- One of two short arms that hold a vehicle's front bumper bar.
- Datum: the front face of a 40 mm square frame post, a tube with a 3 mm wall. A sleeve welded through it, 20 mm outside and 11 mm inside, ends flush with that face and takes the bolt's clamping force.
- The bar is a 35 mm steel tube with a 2.5 mm wall, lying across, its centre 61 mm ahead of the post. Its rear wall has a 20.25 mm hole for each arm.
- An M10 x 60 bolt comes through the post from behind and must be able to release the bar for service.
- A plastic cover about 35 mm ahead of the post has a 25 mm hole for the arm.
- If someone steps on the bar's end, 1.2 kN presses down on one arm.
- Stone chips, salt and rain.
- 400 a year.

Stepping on the bar is the worst case: 1,200 N x 61 mm = 73 N m at the post. In a 20 mm round bar, less the bolt hole, that is about 100 MPa, well inside S235. An M10 tightened to 26 kN keeps the end face shut up to roughly 80 N m, so there is little to spare. A 16 mm stay would reach 215 MPa. A much thicker one would foul the cover's 25 mm hole.

The stay is cut from bright bar, faced, chamfered and tapped on the lathe. Its M10 hole is 22 mm deep, since 20 mm of the bolt come out of the post.

At 53 mm long it passes through the bar's rear wall and ends 8 mm short of the bar's centre. That puts 9.5 mm of it in the bar, wall included. Only the wall guides it, and with 0.25 mm of play in the hole it can lean by about 3 degrees. So both stays are bolted by their end faces to a flat jig, 400 mm apart like the posts, while they are welded all round. They are then coated together with the bar, with the threads plugged and the end faces masked, since paint under them would creep and slacken the bolts. Both ends of the post's sleeve are masked likewise when the frame is painted. Once the bolts are tight, wax brushed round the stay's foot and the bolt's head keeps salt and rain off the bare steel.

The part in CadQuery (millimetres):

```python
"""Front stay."""

import cadquery as cq

SKIN = 3
SKIRT_FRONT = -915
SKIRT_REAR = 1250
BAR_FRONT = -936
STAY_D = 20
TUBE = 40
END_REACH = 57
END_POSTS_X = (SKIRT_FRONT + SKIN + END_REACH, SKIRT_REAR - SKIN - END_REACH)


def turned(profile):
    """Revolves a profile of (diameter, z) about the Z axis."""
    return (
        cq.Workplane("XZ")
        .polyline([(d / 2, z) for d, z in profile])
        .close()
        .revolve(360, (0, 0), (0, 1))
    )


def stay_profile(post_x, bar_x):
    length = abs(bar_x - post_x) - TUBE / 2 - 8
    return [(0, 22), (10, 22), (10, 0), (STAY_D - 1, 0), (STAY_D, 0.5), (STAY_D, length - 1), (STAY_D - 2, length), (0, length)]


profile = stay_profile(END_POSTS_X[0], BAR_FRONT)

result = turned(profile)
```
